- Job: the fixed frame of a hoist-hung tool head. A round tool cluster rolls behind it on four wheels, and operators look through its middle.
- Datum: the roll axis and the ring's rear face; y is up.
- Wheels: M8 axle screws at (±114.9, -96.4), (-115.4, 95.8) and (114.4, 97.0) mm. The wheel feet are up to 20 mm across and need a flat seat. The screws must not come through to the front.
- Hanger: a steel foot on the rear face, with two M16 through bolts at (±48, 146).
- Roll stop: a block on the rear face, with two M6 screws at (±22, -149).
- Keep free: everything within 260 mm diameter.
- Room: 400 mm outside diameter.
- Load: 26 kg of cluster, centred about 100 mm behind the ring.
- Mass counts: the hoist carries the head, but it is swung and steadied by hand.
- Indoor use with oil mist. 25 a year.

The wheel seats and the free middle set the bore. A 20 mm foot on a 150 mm radius reaches in to 140 mm, so the bore is 278 mm. The outside is 350 mm, which leaves a band 36 mm wide. The 17.5 mm holes for the hanger bolts keep 6 mm of metal towards the bore and 12.5 mm outwards.

Thickness follows from the axle threads. In aluminium I want 15 mm of M8 thread, and the drill goes 18.75 mm deep. A 22 mm ring keeps the front face closed.

Aluminium 6061-T6 makes it about 2.1 kg, where steel would be 6.1 kg. The blank is plasma-cut from plate and turned all over, so the rear face is true for the wheels. All holes are drilled from that face in one jig, which fixes the wheels to each other. Anodising protects it against handling.

The model, in build123d:

```python
"""Ring. The origin is on the roll axis in the front face; z points to the rear face, at z = RING_T, and x to the right as seen from behind."""

import math
from build123d import *

GAS8, GAS4, GAS2 = 9.73, 13.16, 20.96  # 1/8, 1/4 and 1/2 inch pipe threads; the ring has none
PITCH = {3: 0.5, 4: 0.7, 5: 0.8, 6: 1, 8: 1.25, 10: 1.5, 16: 1, 20: 1, 26: 1, 31: 1, 36: 1, 42: 1, 48: 1, 52: 1,
         GAS8: 0.907, GAS4: 1.337, GAS2: 1.814}
PIPE_CORE = {GAS4: 11.8, GAS2: 19}  # their tap drills
CLEAR = {3: 3.4, 4: 4.5, 5: 5.5, 6: 6.6, 8: 9, 10: 10.5, 16: 17.5}


def core(d):
    """The tap drill of a thread."""
    return PIPE_CORE.get(d, round(d - PITCH[d] + 0.01, 1))


def contour(rows, side):
    points, z = [], 0
    for d, to, front, rear in ((*row, 0, 0)[:4] for row in rows):
        d0, d1 = d if isinstance(d, tuple) else (d, d)
        for point in ((d0 + 2 * side * front, z), (d0, z + front), (d1, to - rear), (d1 + 2 * side * rear, to)):
            if not points or math.dist(point, points[-1]) > 1e-6:
                points.append(point)
        z = to
    return points


def shaft(*rows):
    """A stepped outside as (diameter, z) points. A row: diameter (two for a cone), where it ends, front chamfer, rear chamfer."""
    return contour(rows, -1)


def bore(*rows):
    """A stepped inside, from rows as for a shaft; diameter 0 is solid."""
    return contour(rows, 1)


def half_section(outside, inside=None):
    """The sketch that a turned piece is revolved from."""
    inside = inside or [(0, outside[0][1]), (0, outside[-1][1])]
    with BuildSketch(Plane.XZ) as section:
        Polygon(*[(d / 2, z) for d, z in outside + inside[::-1]], align=None)
    return section.sketch


def tapped(d, depth):
    """A blind tapped hole, drilled three pitches deeper."""
    CounterBoreHole(core(d) / 2, d / 2, depth, depth + 3 * PITCH[d])


def polar(radius, angle):
    return radius * math.cos(math.radians(angle)), radius * math.sin(math.radians(angle))


RING_D = 350
RING_BORE = 278
RING_T = 22
RING_OUT, RING_IN = shaft((RING_D, RING_T, 1, 1)), bore((RING_BORE, RING_T, 1, 1))
TRACK_R, TRACK_ANGLE, WHEEL_THREAD = 150, 40, 15
WHEEL_ANGLES = [180 + TRACK_ANGLE, -TRACK_ANGLE, 180 - TRACK_ANGLE, TRACK_ANGLE]
WHEEL_SPOTS = [polar(TRACK_R, a) for a in WHEEL_ANGLES]
THROW = 0.8  # the lower wheels are fixed and carry the weight; the upper ones are set to the track on eccentrics
AXLE_SPOTS = WHEEL_SPOTS[:2] + [(x - y * THROW / TRACK_R, y + x * THROW / TRACK_R) for x, y in WHEEL_SPOTS[2:]]
FOOT_BOLTS = [(-48, 146), (48, 146)]
STOP_THREAD = 12
STOP_SCREWS = [(-22, -149), (22, -149)]

with BuildPart() as ring:
    revolve(half_section(RING_OUT, RING_IN), Axis.Z)
    with Locations(Plane.XY.offset(RING_T)):
        with Locations(*AXLE_SPOTS):
            tapped(8, WHEEL_THREAD)
        with Locations(*STOP_SCREWS):
            tapped(6, STOP_THREAD)
        with Locations(*FOOT_BOLTS):
            Hole(CLEAR[16] / 2)

result = ring.part
```
